The folding leg of a rescue stretcher turns on a shoulder screw, and needs a bearing between the two. The screw's shoulder is 15.95 mm across and 35 long, between its head and a steel washer. The leg's aluminium eye is 30 mm wide and 30 mm across outside, centred on that length. It will be bored to suit your part, but must keep at least 4 mm of metal all round.

The leg folds by 70 degrees and comes down again in each flight, and then carries the landing: 2.4 kN across the pin. It must also not rattle sideways or let the eye rub on head or washer. Mud, rain and long storage are normal, and nobody will grease it. Quantity: 200 a year.

Slow swings, dirt and no grease point to a plastic sleeve. Acetal takes up little water, so its bore keeps its size in the rain, and it runs dry on steel.

The outside is 20 mm nominal. That leaves 5 mm of metal in the eye and a 2 mm wall in the sleeve. Over the eye's width, 2.4 kN press with 2,400 / (16 x 30) = 5 MPa, which is light for acetal.

It is turned 0.09 mm over the seat and pressed in. Pressing closes the bore by as much, so the bore is made 16.1 mm and ends at about 16.01, just free on the 15.95 mm shoulder.

At 34.8 mm it is 0.2 mm shorter than the shoulder. It stands 2.4 mm proud of the eye on each side, so its own ends take the side thrust and the aluminium touches neither head nor washer. Both outer edges are chamfered 0.5 mm to start the press. One chucking makes the whole piece.

The model, in build123d:

```python
"""Hip bush."""

from build123d import *

BUSH_END_PLAY = 0.2
BUSH_PRESS, BUSH_SPARE = 0.09, 0.1  # pressing closes the bore by what it has to spare
HIP_D = 16
HIP_BUSH_D = 20
BRACE_GAP = 35


def pivot_bush_profile(pin, seat):
    """A sleeve pressed into an eye; its ends stand proud and take the side thrust."""
    bore, r, half = (pin + BUSH_SPARE) / 2, (seat + BUSH_PRESS) / 2, (BRACE_GAP - BUSH_END_PLAY) / 2
    return [(bore, -half), (r - 0.5, -half), (r, 0.5 - half), (r, half - 0.5), (r - 0.5, half), (bore, half)]


profile = pivot_bush_profile(HIP_D, HIP_BUSH_D)

with BuildPart() as part:
    with BuildSketch(Plane.XZ):
        Polygon(*profile, align=None)
    revolve(axis=Axis.Z)

result = part.part
```
